A cabinet hangs on hooks near its top. This part ties its lower end to the wall, so that it can't be lifted off the hooks or pulled outward.

- Cabinet side: the flat underside of a horizontal lip, with two M4 threads at x = ±25, 15.5 from the wall.
- Wall side: one M8 anchor on the centre line, 35 below that underside. The installer drills it by hand, so allow 5 mm up or down.
- A removable tray beside the lip ends 25 from the wall and must stay free.
- Loads: 285 N outward or 200 N upward, one at a time.
- Damp outdoor air under eaves.
- 60,000 a year.

An angle does it: one leg under the lip, one flat on the wall. It is 2 mm S355, with holes and outline cut in one stroke, folded on the brake, tumbled and zinc plated.

The outward pull is the case that counts. It acts at the top of the wall leg and bends it over the anchor, which at worst is drilled 5 low: 285 N × 39 mm = 11,100 N mm. At 80 wide, less the 9 mm slot, the section is 71 × 2² / 6 = 47 mm³, so about 235 N/mm². At half that width it would be about 540, over the steel's 355.

The wall leg is 55 long, which leaves 20 below the anchor, or 15 if it is drilled 5 low, to bear on the wall against prying. The slot stands upright, 20 × 9, and gives an M8 anchor 6 mm each way. The upper leg reaches 24 from the wall, 1 short of the tray. Corners are rounded to 6, since hands work here.

The part in build123d (millimetres):

```python
"""Wall stay. An angle under the back panel. Anchored to the wall, z = 0, once the unit hangs, it keeps it from lifting and from swinging out."""

from typing import NamedTuple
from build123d import *

class Zone(NamedTuple):
    """A rectangle seen from the front: x from the middle, heights from the cabinet's lower edge."""
    left: float
    right: float
    low: float
    high: float

    @property
    def size(self):
        return self.right - self.left, self.high - self.low

    @property
    def middle(self):
        return (self.left + self.right) / 2, (self.low + self.high) / 2

    @property
    def corners(self):
        return grid((self.left, self.right), (self.low, self.high))

    def grown(self, by):
        return Zone(self.left - by, self.right + by, self.low - by, self.high + by)

    def holds(self, spots):
        return [(x, h) for x, h in spots if self.left < x < self.right and self.low < h < self.high]

    def local(self, spots):
        """The spots as measured from this zone's middle."""
        return [(spot[0] - self.middle[0], spot[1] - self.middle[1]) for spot in spots]


def grid(xs, heights):
    return [(x, h) for h in heights for x in xs]


def pair(half):
    return -half, half


WIDTH, HEIGHT, DEPTH = 422, 658, 279
CLEAR = {3: 3.4, 4: 4.5, 5: 5.5, 6: 6.6, 8: 9, 10: 11}
RELIEF = 1.2
COVER_T = 1.5
FACE = Zone(*pair(WIDTH / 2), 0, HEIGHT)
SKIRT_PLAY = 1
CASE = FACE.grown(-COVER_T - SKIRT_PLAY)
PAN_T = 2
PAN_LIP = 22
BRACKET_T, HANGING_BEND_R = 2, 3
BACK_PANEL = Zone(*pair(CASE.right + PAN_T), 175, 541)
BRACKET_R = 6
ANCHOR_SLOT = (20, 9)
STAY_W, STAY_L, STAY_ANCHOR_H, LOCK_SCREWS = 80, 55, 135, grid(pair(25), [263.5])
STAY_TOP_H = BACK_PANEL.low - RELIEF - 2 * PAN_T  # under the back panel's lower lip


def folded(points, t, r=None):
    """The section of a sheet t thick whose middle runs through the points, with bends of inside radius r."""
    with BuildLine() as middle:
        FilletPolyline(points, radius=(r or t) + t / 2)
    with BuildSketch() as section:
        trace(middle.line, line_width=t)
    return section.sketch


def corners(sheet, t):
    """The edges that run through a sheet's thickness."""
    return sheet.edges().filter_by(GeomType.LINE).filter_by(lambda edge: round(edge.length, 3) == t)


t = BRACKET_T
with BuildPart() as stay:
    with BuildSketch(Plane.YZ):
        add(folded([(-STAY_L, t / 2), (-t / 2, t / 2), (-t / 2, t + PAN_LIP)], t, HANGING_BEND_R))
    extrude(amount=STAY_W / 2, both=True)
    fillet(corners(stay, t), BRACKET_R)
    with BuildSketch():
        with Locations((0, STAY_ANCHOR_H - STAY_TOP_H)):
            SlotOverall(*ANCHOR_SLOT, rotation=90)
    extrude(amount=t, mode=Mode.SUBTRACT)
    with BuildSketch(Plane.XZ):
        with Locations([(x, DEPTH - y) for x, y in LOCK_SCREWS]):
            Circle(CLEAR[4] / 2)
    extrude(amount=t, mode=Mode.SUBTRACT)

result = stay.part
```
